Behind a servo motor's housing, this part carries the rear bearing, the encoder and two connectors, and keeps splashes out. Depths count rearward from the seam.

The housing is 69 mm square with a 64.5 mm bore; four M3 screws, at (-19, 30.5) and every 90° on, reach depth 7.4. A 12 x 28 x 8 bearing lies from -1 to 7, must slide against a 1 mm spring washer behind it, and carries 130 N. A 57 mm ring board inside ends at 2.9; its 14 x 4.5 mm plug, at radius 21.3 and 45°, is reached from behind. A 2.4 mm winding sensor, at radius 24 and 135°, stands out to 9.6, and the shaft's end, with the encoder's magnet in an 11.5 mm holder, to 19.5. A 39 mm encoder board sits at 22 on three M2.5 screws at radius 15. The connectors' 25.4 mm feet lie 36 above the axis, at ±17.5 across and depth 18, each with four M2.5 screws 19.8 apart. From their elbows the leads come down through insulating snap bushes, which take a 12 mm hole in a wall of up to 6.4 mm. A cover closes depth 31 with M3 screws at (±28.2, ±11). The motor's protective earth lead is held on bare metal by an M3 screw at (-1, 24), depth 16. 40,000 a year.

So many posts, openings and faces at 40,000 a year call for a die casting, in A380. Only the fits, the seam's face, the connectors' pad with its lead holes and the threads are machined.

A wall 1.8 mm thick parts the winding from the encoder's room. The bearing's hub stands in it, bored 28.01 mm so that the ring slides. The seat and the 64.46 mm spigot are turned in one chucking, which keeps the shaft true to the housing. The spigot's groove leaves 1.25 mm for a 1.5 mm O-ring, a squeeze of 17 %.

A slot, 16.6 x 5.8 mm at its narrow end, passes the winding's plug. Posts rise from the wall to the encoder board and to the cover's screws, and one to the earth lead's screw. The casting is painted black, and paint would insulate that lead, so the top of the earth post must be masked before painting. The top is milled flat for the connectors, with a 12 mm hole under each for the leads. The roof there is only about 5.5 mm thick at the mouth, so ribs beneath keep the M2.5 threads blind and the room tight.

CAD program (CadQuery, mm):

```python
"""Rear shield."""

import math
import cadquery as cq

STOCK = 0.4  # on cast faces that are machined
POST_D = 6.5
FLANGE = 70
TIE_AT = (-19, 30.5)
BODY, BODY_FLAT, NOTCH, NOTCH_LIP, NOTCH_R = 69, 20.5, 23.3, 31.3, 5.6
SHIELD_L, SHIELD_STEP, SHIELD_TOP, RAMP, TAIL_FOOT = 31, 20, 36, 5.5, (12, 33.5)
ELBOW_X = 17.5
ELBOW_Z = 18
FOOT_HOLES = 19.8
REAR_BEARING = (12, 28, 8)
REAR_FLOAT = 0.01
REGISTER_D = 64.5
SPIGOT_L = 4.5
SPIGOT_BORE = 59.4
SPIGOT_PLAY = 0.04
RING_ROOT = 62
RING_GROOVE = 2
RING_FROM = 1.2
PROBE_AT = (24, 135)
PROBE_HOLE = 7
WINDING_PLUG_AT = (21.3, 45)
REAR_BEARING_AT, WAVE_GAP, BULKHEAD_T, REAR_HUB_D, REAR_HUB_HOLE = -1, 1, 2, 34.6, 21  # from the shield's seam
ENCODER_AT = 22
ENCODER_POST_R = 15
EARTH_POST = (-1, 24)
EARTH_POST_TOP = 16
LEAD_SLOT = (18.5, 24.7, 17)
WEB = (6, 7.8)  # the shield's wall between the windings and the encoder
LID_SCREWS, LID_POST_D = [(x, y) for x in (-28.2, 28.2) for y in (-11, 11)], 8
BULKHEAD = REAR_BEARING_AT + REAR_BEARING[2] + WAVE_GAP


def slope(degrees):
    return math.tan(math.radians(degrees))


def turned_by(point, degrees):
    c, s = math.cos(math.radians(degrees)), math.sin(math.radians(degrees))
    return (point[0] * c - point[1] * s, point[0] * s + point[1] * c, *point[2:])


def around(corners, count):
    return [turned_by(corner, 360 * k / count) for k in range(count) for corner in corners]


TIES = around([TIE_AT], 4)
CORINGS = TIES + [(-x, y) for x, y in TIES if y < 0]
ENCODER_POSTS = around([(0, -ENCODER_POST_R)], 3)
PROBE_SPOT = turned_by((PROBE_AT[0], 0), PROBE_AT[1])
FOOT_SCREWS = around([(FOOT_HOLES / 2, FOOT_HOLES / 2)], 4)


def profile(corners):
    """A sketch through corners (x, y), or (x, y, radius) where they are rounded."""
    sketch = cq.Sketch().polygon([c[:2] for c in [*corners, corners[0]]])
    for c in corners:
        if len(c) > 2 and c[2]:
            corner = cq.selectors.NearestToPointSelector((c[0], c[1], 0))
            sketch = sketch.vertices(corner).fillet(c[2]).reset()
    return sketch


def frame(x0, x1, y0, y1, radius=0):
    return [(x0, y0, radius), (x1, y0, radius), (x1, y1, radius), (x0, y1, radius)]


def block(x0, x1, y0, y1, z0, z1):
    return cq.Workplane("XY", origin=(x0, y0, z0)).box(x1 - x0, y1 - y0, z1 - z0, centered=False)


def posts(spots, diameter, root, tip, angle=2):
    """Round bosses of that diameter at the tip, thicker toward the root."""
    height = abs(tip - root)
    post = cq.Solid.makeCone(
        diameter / 2 + height * slope(angle), diameter / 2, height, cq.Vector(0, 0, root), cq.Vector(0, 0, tip - root)
    )
    return cq.Workplane("XY").pushPoints(spots).eachpoint(lambda loc: post.moved(loc), useLocalCoordinates=True)


def drafted(corners, root, tip, angle):
    """An outline at the root, narrowing toward the tip."""
    return cq.Workplane("XY", origin=(0, 0, root)).placeSketch(profile(corners)).extrude(tip - root, taper=angle)


def spun(corners):
    """Corners (radius, z) revolved about Z."""
    return cq.Workplane("XZ").placeSketch(profile(corners)).revolve(360, (0, 0, 0), (0, 1, 0))


def tapped(spots, thread, depth, plane):
    """Blind threads that run from the plane against its normal; the drill goes two pitches further."""
    drill, end = (thread - PITCH[thread]) / 2, depth + 2 * PITCH[thread]
    section = [(0, 0), (thread / 2, 0), (thread / 2, -depth), (drill, -depth), (drill, -end), (0, -end - drill * slope(20))]
    hole = spun(section).val()
    return cq.Workplane(plane).pushPoints(spots).eachpoint(lambda loc: hole.moved(loc), useLocalCoordinates=True)


PITCH = {2.5: 0.45, 3: 0.5, 4: 0.7, 5: 0.8}
UPWARD = cq.Plane((0, SHIELD_TOP, 0), (1, 0, 0), (0, 1, 0))  # seen from above: X, -Z


def level(z):
    return cq.Plane.named("XY", (0, 0, z))


def from_below(z):
    """Seen along +Z at that level: X, -Y."""
    return cq.Plane((0, 0, z), (1, 0, 0), (0, 0, -1))


def flipped(spots):
    return [(x, -y) for x, y in spots]


def spigot(face, way):
    """Corners (radius, z) of a spigot's turned outside with its O-ring groove, from the face to the tip."""
    r, root = (REGISTER_D - SPIGOT_PLAY) / 2, RING_ROOT / 2
    steps = [(r, 0), (r, RING_FROM), (root, RING_FROM), (root, RING_FROM + RING_GROOVE), (r, RING_FROM + RING_GROOVE), (r, SPIGOT_L - 0.5), (r - 0.5, SPIGOT_L)]
    return [(radius, face + way * z) for radius, z in steps]


def body_outline():
    """A square whose corners are relieved for the mounting screws."""
    return around([(BODY / 2, BODY_FLAT, 1.5), (NOTCH_LIP, NOTCH, 2), (NOTCH, NOTCH, NOTCH_R), (NOTCH, NOTCH_LIP, 2), (BODY_FLAT, BODY / 2, 1.5)], 4)


SHIELD_DRAFT = 0.9


def tail_outline(inset=0, top=SHIELD_TOP):
    """The shield's rear end: square at the top, where the elbows stand, and bevelled below."""
    side = BODY / 2 - inset
    right = [(TAIL_FOOT[0] - 0.3 * inset, inset - TAIL_FOOT[1], 3), (side, 0.6 * inset - BODY_FLAT + 1.5, 3), (side, top, 3)]
    return right + [(-x, y, r) for x, y, r in right[::-1]]


def shield_room():
    """The encoder's room at its mouth."""
    return tail_outline(3.6, SHIELD_TOP - 5.5)


def shield_ramps():
    """The air in front of the facets that lead up to the elbows' pad."""
    ramps = (
        cq.Workplane("ZY")
        .polyline([(-1, BODY / 2), (0.5, BODY / 2), (RAMP, SHIELD_TOP + 1.5), (RAMP, FLANGE), (-1, FLANGE)])
        .close()
        .extrude(FLANGE, both=True)
    )
    foot, far = (BODY / 2 + BODY_FLAT) / math.sqrt(2), (BODY / 2 + SHIELD_TOP) / math.sqrt(2)
    facet = (
        cq.Workplane("XZ")
        .polyline([(foot, -1), (foot, 0), (far, RAMP), (FLANGE, RAMP), (FLANGE, -1)])
        .close()
        .extrude(10, both=True)
    )
    for angle in (45, 135):
        ramps = ramps.union(facet.rotate((0, 0, 0), (0, 0, 1), angle))
    return ramps


def shield_front_room():
    """Corners (radius, z) from the bulkhead's hole over the hub to the spigot's tip."""
    seat, mouth = REAR_BEARING[1] / 2 - STOCK, REAR_BEARING_AT - 0.5
    return [(REAR_HUB_HOLE / 2 - 0.2, BULKHEAD + BULKHEAD_T), (REAR_HUB_HOLE / 2, BULKHEAD - STOCK), (seat - 0.4, BULKHEAD - STOCK), (seat, mouth), (REAR_HUB_D / 2, mouth, 0.8),
            (REAR_HUB_D / 2 + 0.4, WEB[0], 1), (SPIGOT_BORE / 2 - 0.5, WEB[0], 1), (SPIGOT_BORE / 2, -SPIGOT_L)]


def lead_slot():
    """The way for the winding's plug through the bulkhead."""
    near, far, long = LEAD_SLOT
    return [turned_by(c, WINDING_PLUG_AT[1]) for c in frame(near, far, -long / 2, long / 2, 1.5)]


def shield_casting():
    top, floor, hub, spigot_r = SHIELD_TOP + 0.8, WEB[1], BULKHEAD + BULKHEAD_T, REGISTER_D / 2 + STOCK
    lower = [c for c in body_outline() if c[1] < 0]
    (x0, y0, _), (x1, y1, _) = tail_outline()[:2]
    x2, y2 = x1 + (x1 - x0) / 4, y1 + (y1 - y0) / 4
    step = block(-FLANGE, FLANGE, -FLANGE, 0, SHIELD_STEP, SHIELD_L).cut(
        drafted([(x0, y0, 3), (x2, y2), (x2, 9), (-x2, 9), (-x2, y2), (-x0, y0, 3)], SHIELD_STEP, SHIELD_L, 1.5)
    )
    ribs = [(x + u, SHIELD_TOP - 5.7) for x in (-ELBOW_X, ELBOW_X) for u in (-FOOT_HOLES / 2, FOOT_HOLES / 2)]
    return (
        drafted([(BODY / 2, top, 3), (-BODY / 2, top, 3), *lower], -STOCK, SHIELD_L, SHIELD_DRAFT)
        .cut(step)
        .cut(shield_ramps())
        .union(spun([(0, -SPIGOT_L), (spigot_r, -SPIGOT_L), (spigot_r + 0.15, -STOCK), (0, -STOCK)]))
        .cut(drafted(shield_room(), SHIELD_L, floor, 2))
        .cut(drafted(lead_slot(), WEB[0] - 1, floor, 4))
        .cut(posts([PROBE_SPOT], PROBE_HOLE, WEB[0] - 1, floor, 4))
        .union(spun([(0, floor), (REAR_HUB_D / 2, floor), (REAR_HUB_D / 2 - 0.5, hub, 1), (0, hub)]))
        .union(posts([tie for tie in TIES if tie[1] > 0], 4.8, floor, TIE_TAP + 2.4, 3))
        .union(posts(ENCODER_POSTS, 5.6, floor, ENCODER_AT, 2.5))
        .union(posts([EARTH_POST], POST_D, floor, EARTH_POST_TOP, 3))
        .union(posts(LID_SCREWS, LID_POST_D, floor, SHIELD_L, 1.5))
        .union(posts(ribs, 5.6, floor, SHIELD_L, 1.5))  # ribs that keep the elbows' threads blind
        .cut(posts(CORINGS, 1.9, -STOCK, 4, 3))  # leads for the tie screws' holes, and their like in the heavy corners
        .cut(spun([(0, hub), *shield_front_room(), (0, -SPIGOT_L)]))
    )


def rear_seat():
    """Corners (radius, z) of the bored seat."""
    r, mouth = (REAR_BEARING[1] + REAR_FLOAT) / 2, REAR_BEARING_AT - 0.5
    return [(r + 0.4, mouth), (r, mouth + 0.4), (r, BULKHEAD), (REAR_HUB_HOLE / 2 - 0.5, BULKHEAD)]


ELBOWS = [(ELBOW_X, ELBOW_Z), (-ELBOW_X, ELBOW_Z)]  # power, feedback
ELBOW_SCREWS = [(x + u, z + v) for x, z in ELBOWS for u, v in FOOT_SCREWS]
WIRE_HOLE, TIE_TAP, FOOT_TAP, LID_TAP, POST_TAP, EARTH_TAP = 12, 8.2, 5.8, 6, 5.4, 5.5

wire_holes = cq.Workplane("XZ", origin=(0, SHIELD_TOP, 0)).pushPoints(ELBOWS).circle(WIRE_HOLE / 2).extrude(8)

shield = (
    shield_casting()
    .cut(spun([(FLANGE, 0), *spigot(0, -1), (FLANGE, -SPIGOT_L)]))
    .cut(spun(rear_seat() + [(REAR_HUB_HOLE / 2 - 0.5, REAR_BEARING_AT - 0.5)]))
    .cut(block(-FLANGE, FLANGE, SHIELD_TOP, FLANGE, 0, SHIELD_L))
    .cut(wire_holes)
    .cut(tapped(flipped(ELBOW_SCREWS), 2.5, FOOT_TAP, UPWARD))
    .cut(tapped(flipped(TIES), 3, TIE_TAP, from_below(0)))
    .cut(tapped(LID_SCREWS, 3, LID_TAP, level(SHIELD_L)))
    .cut(tapped(ENCODER_POSTS, 2.5, POST_TAP, level(ENCODER_AT)))
    .cut(tapped([EARTH_POST], 3, EARTH_TAP, level(EARTH_POST_TOP)))
)

result = shield
```
